- Holds down the root of a curved spring-steel strip on the outer side of a work fixture.
- Datum: the inner of two M4 threads in the bracket below; the second is 11 mm further out.
- The strip is 1.5 mm thick and 45 mm wide, and lies flat on the bracket from 8 mm inside the datum to 14 mm outside it. From there it curves down and away.
- The strip's nearer edge lies 13 mm from the screws' line.
- A sleeve may catch the strip 69 mm outside the datum and pull it up with 50 N.
- Operators reach past it all day: no sharp edges, no standing screw heads.
- A clamp finger stands 12 mm inside the datum when shut. As it opens it swings outward, to 6.5 mm inside the datum at 8 mm above the strip, and to 5 mm inside higher up.
- 200 a year, indoors.

Hands pass close by, so the keeper must be a smooth block with its screws sunk. Round upright corners alone would miss the need for no sharp edges, as all other edges would be square. So the outer edges of its top and underside, and the rims of the pocket and counterbores, are rounded by 0.5 mm. Rounds of 1 mm would not fit: the top is only 1.25 mm wide between the inner end and the first counterbore, and two rounds of 0.5 mm leave 0.25 mm of it flat. Acetal is soft to touch and mills cleanly.

It is 48.5 x 24 mm and 8 mm thick, with corners of 9 mm. It starts 5.5 mm inside the datum, 6.5 mm short of the shut clamp finger. The opening finger sets that end: it comes to 6.5 mm inside the datum at the keeper's top, and would strike a keeper that started 7 mm inside by 0.5 mm. This one clears the finger by 1 mm, and keeps 1.25 mm of acetal between that end and the first counterbore. At 12 mm either side of the screws' line it stays within the strip's nearer edge. It runs on outward over the start of the curve, where a shallow pocket, 18 x 12 mm, is cut into its top.

Both M4 heads lie in counterbores 4.5 mm deep, just below the surface, with 3.5 mm of acetal under them.

A caught sleeve pulls 50 N, 77 mm from the strip's inner end. If the outer screw, 19 mm from that end, takes it alone, it sees 50 x 77/19 = 200 N. Under a 7 mm head round a 4.5 mm hole that is 200/22.6 = 9 MPa, which acetal bears easily.

The model, in FreeCAD:

```python
"""Band keeper."""

import FreeCAD as App
import Part
from FreeCAD import Vector

BAND_SCREWS = ((116, -27), (127, -27))
METRIC = {3: (0.5, 2.5, 3.4, 6.5, 5.5, 5.7, 2.5), 4: (0.7, 3.3, 4.5, 8.5, 7, 7.6, 3), 5: (0.8, 4.2, 5.5, 10, 8.5, 9.5, 4),
          6: (1, 5, 6.6, 11, 10, 10.5, 5), 8: (1.25, 6.8, 9, 15, 13, 14, 6)}
NZ = Vector(0, 0, -1)


def pad(width, height, corner, thick, at=(0, 0, 0)):
    """A boss or window with round corners."""
    x, y, z = at
    block = Part.makeBox(width, height, thick, Vector(x - width / 2, y - height / 2, z))
    uprights = [e for e in block.Edges if abs(e.CenterOfMass.z - z - thick / 2) < 0.001]
    return block.makeFillet(corner, uprights)


def drill(places, d, depth):
    return [Part.makeCylinder(d / 2, depth, place, NZ) for place in places]


def clearance(places, size, depth):
    return drill(places, METRIC[size][2], depth)


def counterbore(places, size, depth, sink=None):
    return clearance(places, size, depth) + drill(places, METRIC[size][3], sink or size + 0.5)


keeper = pad(48.5, 24, 9, 8, (18.75, 0, 0))  # the clamp finger swings past its inner end
keeper = keeper.makeFillet(0.5, [e for e in keeper.Edges if e.CenterOfMass.z < 0.001])
for tool in counterbore([Vector(x - BAND_SCREWS[0][0], 0, 8) for x, _ in BAND_SCREWS], 4, 8):
    keeper = keeper.cut(tool)
keeper = keeper.cut(pad(18, 12, 4, 4, (29, 0, 4))).removeSplitter()
keeper = keeper.makeFillet(0.5, [e for e in keeper.Edges if e.CenterOfMass.z > 7.999])  # the top's outline and all rims in it

result = keeper
Part.show(result)
```
